Design the ring that frames a loudspeaker grille on the face of a desk robot and holds the grille in place. Heights in mm from the shell's ledge on which the ring sits, outward positive, about the grille's axis.
- Shell recess: 56.3 across. The shell's skin is at 3; from 18.8 below the axis it curves back with R26.
- Ledge: 2.5 thick, with six 1.9 holes on a 53 circle, the first level with the axis. Each has a counterbore behind, 3.1 across and 1 deep. A foam gasket covers the ledge's back, so nothing may stand out there.
- Grille: 49.6 across, 0.5 thick, lying at 1.1 on a collar 49.4 across. A key at its top, 4 wide, reaches 26.2 from the axis.
- The sound opening, 45 across, stays free.
- No fastener shows from the front. Fingers may pull at the ring with 20 N.
- Indoor use; 10,000 a year.

With a hidden joint that must end flush behind the ledge, screws have no room for their heads. I mould the ring in ABS with six 1.8 mm studs and form their ends with a hot tool into heads 3 mm across and 1 mm thick, which fill the counterbores. Moulded heads would neither leave the mould without slides nor pass the 1.9 mm holes, so the program draws the ring as it is moulded, before staking. Each stud is plain and 4.3 mm long: 1.5 mm to the counterbore's floor, and 7.1 mm³ / 2.5 mm² = 2.8 mm to melt into the head. A 20 N pull puts 20 / (6 x 2.5 mm²) = 1.3 MPa in the studs if they share it evenly. Fingers that catch one edge load the nearest stud most; if it took the whole pull, it would bear 20 / 2.5 mm² = 8 MPa, still far below the 40 MPa or so that ABS stands.

The ring is 56 mm across. Its inner lip leaves 46.6 mm in view, more than the sound opening, and covers the grille's edge by 1.5 mm all round. The seat under the lip is 0.05 mm above the grille, so the grille is trapped without being bent. A notch at the top takes its key.

From a crease 51.6 mm across, the front falls inward as a cone to the grille. The lower edge is trimmed to follow the curve of the shell, 0.7 mm outside it at most. The cone opens forward and the grille's pocket rearward, so the ring needs no slides.

CAD program (build123d, mm):

```python
"""Surround, drawn as moulded, before staking, and in its place on the robot: outward is -Y and up is +Z.
The front of the shell's ledge, the brief's zero height, lies at y = -43, and the grille's axis at x = 0, z = 61."""

import functools
from math import cos, radians, sin, tan
from build123d import *

X = Vector(1, 0, 0)
Y = Vector(0, 1, 0)
ADD = Mode.ADD
CUT = Mode.SUBTRACT
CLIP = Mode.INTERSECT
FRONT, REAR = -1, 1
HALF_D = 46
BOTTOM = 15.5
TOP = 156
SKIN_DRAFT = 1
SHOULDER = {FRONT: [(28, 40), (48, 28), (20, 21)], REAR: [(44, 40), (22, 49)]}  # radius and turn of each arc
CHIN_R = {FRONT: 26, REAR: 10}  # the rear one is the heel that it parks on
SPLIT = 18  # the band parts where the crown meets the rear shoulder
SPEAKER_Z, SURROUND_D, SURROUND_CREASE_D, GRILLE_VIEW_D, GRILLE_D, GRILLE_T = 61, 56, 51.6, 46.6, 49.6, 0.5
GRILLE_KEY = (4, 1.4)
GRILLE_Y, LEDGE_Y, STUDS, STUD_R, STUD_D, STUD_HEAD = -44.1, (-43, -40.5), 6, 26.5, 1.8, (3, 1)


def slope(angle):
    return tan(radians(angle))


def rearward(x, y, z):
    return Plane((x, y, z), x_dir=-X, z_dir=Y)


def pin(at, way, length, d, draft=0.0, mode=ADD):
    """A round feature, d across at its start, that widens along its way by the draft."""
    plane = Plane(at, z_dir=way)
    add(Solid.make_cone(d / 2, d / 2 + length * slope(draft), length, plane) if draft else Solid.make_cylinder(d / 2, length, plane), mode=mode)


def floor_z(y):
    return BOTTOM + abs(y - SPLIT) * slope(SKIN_DRAFT)


def chin_centre(end):
    y = end * (HALF_D - CHIN_R[end])
    return y, floor_z(y) + CHIN_R[end] / cos(radians(SKIN_DRAFT))


@functools.cache
def half_profile(end, inset):
    """The side view of the front or rear part of the body, so far inside the skin."""
    reach, rise, turned = 0, 0, 0
    for r, turn in SHOULDER[end]:
        reach += r * (cos(radians(turned)) - cos(radians(turned + turn)))
        rise += r * (sin(radians(turned + turn)) - sin(radians(turned)))
        turned += turn
    shoulder_z = TOP - abs(end * (HALF_D - reach) - SPLIT) * slope(SKIN_DRAFT) - rise
    face, skin_t = end * (HALF_D - inset), inset / cos(radians(SKIN_DRAFT))
    with BuildSketch() as profile:
        with BuildLine():
            edge = Line((face, chin_centre(end)[1]), (face, shoulder_z))
            chin = JernArc(edge @ 0, (0, -1), CHIN_R[end] - inset, -end * (90 - SKIN_DRAFT))
            for r, turn in SHOULDER[end]:
                edge = JernArc(edge @ 1, edge % 1, r - inset, end * turn)
            Polyline(edge @ 1, (SPLIT, TOP - skin_t), (SPLIT, BOTTOM + skin_t), chin @ 1)
        make_face()
    return Plane.YZ * profile.sketch


@functools.cache
def band(inset, x0=-60, x1=60, ends=(FRONT, REAR)):
    """The side view, so far inside the skin, drawn across from x0 to x1."""
    with BuildPart() as part:
        for end in ends:
            extrude(Pos(x0, 0, 0) * half_profile(end, inset), x1 - x0, dir=X)
    return part.part


def stud_spots():
    return [(STUD_R * cos(radians(k * 360 / STUDS)), SPEAKER_Z + STUD_R * sin(radians(k * 360 / STUDS))) for k in range(STUDS)]


@functools.cache
def surround_ring():
    seat, crown, lip, skirt = GRILLE_Y - GRILLE_T - 0.05, -HALF_D - 0.5, GRILLE_VIEW_D / 2, GRILLE_D / 2 + 0.2
    rim, crease = SURROUND_D / 2, SURROUND_CREASE_D / 2
    with BuildPart() as part:
        with BuildSketch(Plane.XY.offset(SPEAKER_Z)):
            with BuildLine():
                Polyline((crease, crown), (lip, seat - 0.6), (lip, seat), (skirt, seat), (skirt, LEDGE_Y[0]), (rim, LEDGE_Y[0]), (rim, -HALF_D))
                TangentArc((crease, crown), (rim, -HALF_D), tangent=X)
            make_face()
        revolve(axis=Axis((0, 0, SPEAKER_Z), Y))
        add(band(-0.7), mode=CLIP)  # its lower edge follows the chin
        # Plain studs, which reach the counterbores' floors and beyond them hold what melts into the heads; and the notch for the grille's key
        to_floor, melt = LEDGE_Y[1] - LEDGE_Y[0] - STUD_HEAD[1], STUD_HEAD[1] * (STUD_HEAD[0] / STUD_D) ** 2
        for x, z in stud_spots():
            pin((x, LEDGE_Y[0], z), Y, round(to_floor + melt, 1), STUD_D)
        with BuildSketch(rearward(0, seat, SPEAKER_Z + GRILLE_D / 2)):
            Rectangle(GRILLE_KEY[0] + 0.3, 2 * GRILLE_KEY[1] + 0.3)
        extrude(amount=2, mode=CUT)
    return part.part


result = surround_ring()
```
